Inside a rope gripper, a coil spring of 17 mm outside diameter and 2.2 mm wire, 62 mm long when free, must be kept straight and backed up against a fixed 13.84 mm pin. At its other end the spring pushes on a 15.875 mm crossbar with an 8 mm hole and a flat 5 mm from its axis, whose centre moves between 53.9 and 66.6 mm from the pin's centre as the force varies from about 100 to 206 N. The rod has 26.3 mm of room along the pin, must tilt about it, and should let a fitter hold the spring compressed while the rest is pinned together; 6,000 are needed a year.

The spring always pushes the rod against the pin, so an open fork is enough, and the rod simply drops onto the pin. Its 14.2 mm seat lets it tilt.

The head is 19 mm across, and its shoulder, 12 mm from the pin's centre, backs up the spring. The 7.8 mm stem slides in the crossbar and is 74 mm long from the pin's centre, so it is still in the hole at the far end of travel.

A 2.5 mm cross hole 65 mm out takes a nail behind the crossbar. That holds the spring at about 40 mm, inside its working range, so opening the gripper slightly frees the nail.

Stem and head are cold formed in 23MnB4, which wastes far less than turning 19 mm bar down to 7.8 mm. Only the fork and the hole are cut. The rod is then quenched, tempered and phosphated.

CAD program (CadQuery, mm):

```python
"""Spring rod."""

import cadquery as cq

PLAY = 0.2
JAW_PIN = 14
ROD_D = 8
ROD_LENGTH = 74
ROD_SHOULDER = 12
NAIL_AT = 65
NAIL_D = 2.5
FORK_D, FORK_SEAT, FORK_REACH = 19, JAW_PIN + PLAY, 2


def turned(profile):
    """A round piece from its (radius, z) profile."""
    return cq.Workplane("XZ").polyline(profile).close().revolve(360, (0, 0, 0), (0, 1, 0))


def rod_profile(head=FORK_D, foot=-FORK_REACH):
    stem = (ROD_D - PLAY) / 2
    return [(0, foot), (head / 2, foot), (head / 2, ROD_SHOULDER), (stem, ROD_SHOULDER), (stem, ROD_LENGTH - 1), (stem - 1, ROD_LENGTH), (0, ROD_LENGTH)]


seat = (
    cq.Workplane("XZ")
    .center(0, -5)
    .slot2D(10 + FORK_SEAT, FORK_SEAT, 90)
    .extrude(FORK_D, both=True)
)

# a nail, square to the pin and behind the crossbar, holds the spring while the gripper is pinned together
nail = (
    cq.Workplane("YZ", origin=(0, 0, NAIL_AT))
    .circle(NAIL_D / 2)
    .extrude(ROD_D / 2, both=True)
)

result = turned(rod_profile()).cut(seat).cut(nail)
```
